- We need 8,000 a year of the piece that insulates each end of a clamped column from the earthed rod and nut that squeeze it.
- Rod: 10 mm, on the axis.
- Inner face (datum): a soft ring, 30 mm outside and 17 mm bore, with live-side metal behind it.
- Outer face: a soft ring, 30 mm outside and 11.5 mm bore, under an earthed washer and nut.
- An insulating tube, 16 mm outside, enters 14 mm from the datum face and may slide 3 mm either way. It must carry no squeeze.
- Load: 5 kN of steady compression.
- Voltage: 660 V, tested at 2.5 kV, with dust; at least 20 mm of outside surface between the two metals.
- Room: 32 mm radius, 30 mm length.
- Heat: the column carries resistor wire at 315 °C, in air of -25 to 40 °C.

Steady compression, heat and dust suit glazed porcelain, which is strong in compression and wipes clean.

The stepped bore does two jobs. A 17 mm recess, 17 mm deep, takes the tube through its whole travel. Beyond it the bore narrows to 11.5 mm, leaving a 5 mm floor under the nut's washer. In plain compression the inner face is the weakest section: 5 kN on about 450 mm² is 11 MPa. The floor is worse off, for an M10 nut is 16 mm across flats and presses over the 17 mm recess. If the washer spread none of the load, 5 kN on π × 17 × 5 = 267 mm² would be 19 MPa of shear. Porcelain cracks in shear by tension, of which it bears about 30 MPa. That is 1.6 times the mean shear, but shear peaks at about 1.5 times its mean, here 28 MPa, and the floor bends as well. So it is safe only if the washer spreads the load, which is still to be shown: before the first batch, squeeze a few pieces to 10 kN under the real nut, washer and soft rings. If any cracks, the floor must be thicker, for which the room leaves 8 mm of length.

Both faces are 30 mm across, to match the soft rings. Between them the outside bulges to 44 mm, so the surface path is 27.5 mm on a body only 22 mm long. A straight cylinder of that length would give 22 mm.

The piece is pressed along its axis in a die that parts at the widest point, so the bulge releases. The bore's edges have 0.5 mm radii.

The model, in OpenSCAD:

```openscad
// Insulator. The recess opens toward the stack.

$fn = 96;

INSULATOR_D = 44;
INSULATOR_H = 22;
SEAT_D = 30;
SLEEVE_D = 16;
BORE = SLEEVE_D + 1;    // of what sits on the sleeve
// the sleeve ends in each insulator, so the nut bears on the porcelain floor and not on the sleeve
RECESS = 17;
RECESS_R = 0.5;
END_BORE = 11.5;

// The outside bulges from the seat diameter to the full diameter.
BULGE = (INSULATOR_D - SEAT_D) / 2;
BULGE_R = (pow(INSULATOR_H / 2, 2) + pow(BULGE, 2)) / (2 * BULGE);
BULGE_A = asin(INSULATOR_H / 2 / BULGE_R);

function arc(centre, r, from, to, steps) =
    [for (i = [0 : steps])
        let (a = from + (to - from) * i / steps)
        centre + r * [cos(a), sin(a)]];

module section() {
    corner = $fn / 4;
    polygon(concat(
        arc([BORE / 2 + RECESS_R, RECESS_R], RECESS_R, 270, 180, corner),
        arc([BORE / 2 - RECESS_R, RECESS - RECESS_R], RECESS_R, 0, 90, corner),
        arc([END_BORE / 2 + RECESS_R, RECESS + RECESS_R], RECESS_R, 270, 180, corner),
        arc([END_BORE / 2 + RECESS_R, INSULATOR_H - RECESS_R], RECESS_R, 180, 90, corner),
        arc([INSULATOR_D / 2 - BULGE_R, INSULATOR_H / 2], BULGE_R, BULGE_A, -BULGE_A, $fn / 2)
    ));
}

module insulator() {
    rotate_extrude() section();
}

insulator();
```
